A control console with hand grips hangs in front of two columns. One of these parts at each end carries it, and together with the console they tie the columns to each other.

Measured from the column's front face (y = 0, negative forward) and the floor (z = 0):

- Column: two M8 bolts along y at z = 932 and 992, on the part's centreline. A 12 mm sleeve surrounds each bolt, from inside the part into the column.
- Console: an aluminium rim tube, 25 wide, on the same centreline. Its flat underside passes through y = -25, z = 1034.9 and rises 22° toward the front.
- Load: 400 N up at a grip, 194 mm ahead of the column's face; assume one bracket takes it all.
- No wider than the rim, and no open tube ends within reach of fingers.
- Quantity: 400 a year.

A short upright piece of rectangular tube meets both neighbours with two saw cuts. I take 25 × 50 × 3 in 6061-T6: as wide as the rim, so the sides run flush, and 50 deep against the grip's pull. The top is mitred at 22° and welded to the rim's underside. The square lower end, at z = 912, takes a standard plug.

400 N × 194 mm is 78 N m, which the bolts 60 mm apart hold with 1.3 kN each. Across a bolt hole the tube sees about 24 MPa, so strength doesn't set the wall. I keep 3 mm because the bracket also ties the columns.

The rear wall is drilled 12.2 mm to let the sleeve in. The front wall has only 9 mm, so the sleeve stops against it and the bolt can be drawn tight without crushing the tube.

The part in CadQuery (millimetres):

```python
"""Console bracket. Origin in the middle of its lower end, 25 ahead of the column's face and 912 above the floor."""

import math
import cadquery as cq

CLEAR = {3: 3.4, 4: 4.5, 5: 5.5, 6: 6.6, 8: 9, 10: 10.5}  # ISO 273

CRUSH_HOLE = 12.2
CONSOLE_AT, CONSOLE_SLOPE = (0, -3, 1026), 22
RIM_W = 25
RIM_H = 50
BRACKET_FOOT, CONSOLE_BOLTS = 912, (932, 992)
BRACKET_WALL = 3  # the console also ties the columns together


def box_section(w, h, wall, length):
    corner = math.ceil(wall + 1)
    outer = cq.Workplane("XY").rect(w, h).extrude(length).edges("|Z").fillet(corner)
    inner = cq.Workplane("XY").rect(w - 2 * wall, h - 2 * wall).extrude(length).edges("|Z").fillet(corner - wall)
    return outer.cut(inner)


SLOPE = math.tan(math.radians(CONSOLE_SLOPE))
BRACKET_L = CONSOLE_AT[2] + (CONSOLE_AT[1] + RIM_H / 2) * SLOPE - BRACKET_FOOT

side = (
    cq.Workplane("YZ")
    .polyline([
        (-RIM_H, 0),
        (RIM_H, 0),
        (RIM_H, BRACKET_L - RIM_H * SLOPE),
        (-RIM_H, BRACKET_L + RIM_H * SLOPE),
    ])
    .close()
    .extrude(RIM_W, both=True)
)
bolts = [(0, z - BRACKET_FOOT) for z in CONSOLE_BOLTS]

bracket = (
    box_section(RIM_W, RIM_H, BRACKET_WALL, BRACKET_L + RIM_H)
    .intersect(side)
    .copyWorkplane(cq.Workplane("XZ", origin=(0, RIM_H / 2, 0)))
    .pushPoints(bolts)
    .circle(CLEAR[8] / 2)
    .cutBlind(RIM_H)
    .pushPoints(bolts)
    .circle(CRUSH_HOLE / 2)
    .cutBlind(BRACKET_WALL)
)

result = bracket
```
